We need the outer seal for the turning gap at a robot's two largest joints, 6,000 a year. Take the fixed link's end face as zero. A plastic slide ring sits on it: Ø150 up to 2 mm, then a Ø148 seat up to 6.7 mm. That ring has a 1.5 mm slit, which your part must pull shut; the seat is then Ø147.5. The joint's housing turns above, with a flat end face at 7 mm and an outside of Ø151. Your part stays with the slide ring and must keep dust and splashes out (IP54) at up to 120°/s and 0 to 50 °C. Gear grease may reach it. It has to go on after the joint is closed, and come off for service.

It must stretch over a closed joint, grip and seal, so it is an endless band, compression moulded in nitrile, which stands grease. The bore is Ø146.6, 0.9 mm under the closed seat, so the band keeps the slit shut without glue.

The body runs from 2 to 6 mm and stays 1 mm clear of the turning face. Only a lip bridges the gap. It is 0.4 mm thick, and rises from the bore's edge to 7.4 mm, leaning outward by 0.4 mm. The face presses it back by 0.4 mm, and it bends outward where a full-width band drags. A stubby lip wouldn't bend: 0.8 mm high on a 1.5 mm root, it would be squashed to half its height, and would drag and wear. The lip runs greased, at 75 mm × 2.1 rad/s = 0.16 m/s.

The band grows by 0.9 mm when it is stretched over the closed seat, so its outside is moulded at Ø150.1. Fitted, that is 147.5 + 2 × 1.75 = Ø151, flush with the housing; moulded at Ø151, it would stand 0.45 mm proud. The lip stands at the bore for the same reason. A crest moulded at Ø150 would reach Ø150.9, and spill over the edge of the Ø151 face when pressed. From the bore's edge, the pressed lip runs at about Ø150, inside that edge.

The model, in build123d:

```python
"""Large flat ring."""

import math
from dataclasses import dataclass
from build123d import *

GEAR_RATIO = 101
GEAR_EFFICIENCY = 0.8
PITCH = {2: 0.4, 3: 0.5, 4: 0.7, 5: 0.8, 6: 1, 8: 1.25}
KEYHOLE = {4: 8.6, 5: 10}  # passes the hexagon head and its washer
SEAM_WASHER = {4: (8, 0.5), 5: (9, 1)}
CAST_WALL = 3


@dataclass(frozen=True)
class Seam:
    """A twist-lock seam: a keyholed disc in a lipped seat. Its z = 0 is the lip's face, and x points to the alignment screw."""
    radius: float
    seat: float
    circle: float  # of the screws
    neck: float  # leaves room for the spanner
    angles: tuple
    screw: int = 4
    screw_length: int = 14
    disc: float = 7
    sink: float = 0  # of the spanner's lanes in an output flange; a spanner 4 or 5 thick then has 1 to spare

    @property
    def ledge(self):
        return DISC_PROUD - self.disc

    @property
    def thread(self):
        return self.screw_length - SEAM_WASHER[self.screw][1] - self.disc + self.sink + 1.5 * PITCH[self.screw] + 0.1

    @property
    def twist(self):
        return math.ceil(math.degrees((KEYHOLE[self.screw] + self.screw + 2) / 2 / self.circle))


DISC_PROUD = 1
TEN_SCREWS = tuple(a for a in range(0, 360, 30) if a % 180)
LARGE_SEAM = Seam(75, 72, 64.5, 58, TEN_SCREWS, screw=5, screw_length=16, disc=8, sink=1)


@dataclass(frozen=True)
class Shell:
    """A T-shaped casting with its lid. The origin is where barrel and port cross; z points to the lid, x out of the port."""
    name: str
    radius: float
    nose: float  # the barrel's end, below the origin
    port: float
    blend: float
    rim: float  # the slanted rim's height on the axis
    rim_slant: float
    top: float
    top_slant: float
    lid_edge: float
    posts: int
    post_circle: float
    seam: Seam

    @property
    def post_angles(self):
        return [(k + 0.5) * 360 / self.posts for k in range(self.posts)]


@dataclass(frozen=True)
class DiscSpring:
    """Presses a brake's slip clutch, on the flat part of its curve, so that wear hardly changes the force."""
    thickness: float
    free: float
    fitted: float
    newtons: int


@dataclass(frozen=True)
class Bridge:
    """Where a motor's six transistors stand on the board, and the block that cools them."""
    name: str
    at: tuple
    block: tuple
    screws: float


LARGE_BRIDGE = Bridge("Large", (9, -30), (25, 15, 10), 15)


@dataclass(frozen=True)
class Module(Shell):
    """A driven joint. Round sizes are radii."""
    gap: float  # from the nose to the next link
    gear_size: int
    gear: float
    gear_length: float
    gear_circle: float
    mesh: float
    spline: float  # length of the circular spline
    brim: float  # with the grease shield behind it
    wave: float  # width of the wave generator
    hub: float  # the circular spline's ground outside
    land: float  # the output seal runs on it
    hub_circle: float
    seal: float
    dish: float
    screw: int
    gear_screws: int
    gear_screw_length: int
    hub_screw_length: int
    bulkhead: float
    stator: float
    rotor: float
    stack: float
    end_turn: float
    deck: float  # outer face of the motor's rear wall
    bearing: str
    journal: float
    bearing_seat: float
    clutch: DiscSpring
    board: float
    bridge: Bridge
    motor_plug: tuple
    standoffs: tuple
    rated: float  # without end: what the motor gives through the gear, under the gear's limit for its average torque
    peak: float
    speed: float
    torque_constant: float  # N m per A rms; at full speed the motor makes 38 V between lines

    @property
    def output(self):
        return -self.nose - self.gap

    @property
    def gear_face(self):
        return -self.nose + self.seal + 1

    @property
    def shoulder(self):
        return self.gear_face + self.gear_length

    @property
    def stack_end(self):
        return self.deck - CAST_WALL - 2 - self.end_turn

    @property
    def front_bearing(self):
        return self.gear_face - BEARING_WIDTH

    @property
    def rear_bearing(self):
        return self.deck + 1 - BEARING_WIDTH

    @property
    def shaft(self):
        return self.journal + 1.5

    @property
    def collar(self):
        return self.shaft + 1.5

    @property
    def tail(self):
        return self.journal - 0.5

    @property
    def clutch_top(self):
        return STAR_TOP + LINING + CLUTCH_PLATE + self.clutch.fitted

    @property
    def amps(self):
        return round(self.rated / GEAR_RATIO / GEAR_EFFICIENCY / self.torque_constant, 1)

    @property
    def axle_foot(self):
        return self.output + self.seam.ledge + self.dish + 1

    @property
    def plug_row(self):
        return self.board - 13


LARGE = Module("Large", radius=75.5, nose=82.3, port=86.7, blend=12, rim=61.5, rim_slant=12, top=86, top_slant=7, lid_edge=9,
               posts=5, post_circle=66, seam=LARGE_SEAM, gap=7,
               gear_size=32, gear=71, gear_length=42, gear_circle=64, mesh=40, spline=15, brim=4, wave=13, hub=55, land=57.5, hub_circle=48.5, seal=8, dish=3,
               screw=5, gear_screws=10, gear_screw_length=20, hub_screw_length=40, bulkhead=4, stator=50, rotor=33, stack=40, end_turn=8, deck=37,
               bearing="6805", journal=12.5, bearing_seat=18.5, clutch=DiscSpring(0.65, 1.65, 0.95, 380), board=70, bridge=LARGE_BRIDGE, motor_plug=(54, -21),
               standoffs=(18, 12, 6, 12, 18), rated=260, peak=330, speed=120, torque_constant=0.22)
BEARING_WIDTH = 7
STAR_LEVEL = 4
STAR_THICKNESS = 1.8
STAR_TOP = STAR_LEVEL + STAR_THICKNESS
LINING = 0.8
CLUTCH_PLATE = 1.5
SLIDE_RIM, FLAT_RING = 2, 1.5
RING_GRIP = 0.7
RING_LIP = 0.4
RING_STRETCH = 0.45  # on the radius, from the free bore to the closed seat
LIP_ROOM, LIP_THICKNESS, LIP_LEAN = 1, 0.4, 0.4  # the room is between the body and the turning face


def outline(points, plane=Plane.XZ):
    """A closed outline through (x, y) or (x, y, corner radius)."""
    with BuildSketch(plane) as sketch:
        with BuildLine():
            Polyline(*[p[:2] for p in points], close=True)
        make_face()
        for x, y, radius in (p for p in points if len(p) == 3):
            fillet(sketch.vertices().sort_by_distance((x, y, 0))[0], radius)
    return sketch.sketch


def flat_ring_outline(m):
    """A band with a greased lip that runs on the housing's nose, and leans outward so that it bends. Drawn free, before it is stretched."""
    inner, outer = m.radius - FLAT_RING - RING_GRIP, m.radius - RING_STRETCH
    root, crest, tip = m.gap - LIP_ROOM, m.gap + RING_LIP, inner + LIP_LEAN
    return [(inner, SLIDE_RIM), (outer, SLIDE_RIM), (outer, root), (inner + LIP_THICKNESS, root), (tip + LIP_THICKNESS, crest), (tip, crest), (inner, root)]


m = LARGE
points = flat_ring_outline(m)

with BuildPart() as part:
    revolve(outline(points), Axis.Z)

result = part.part
```
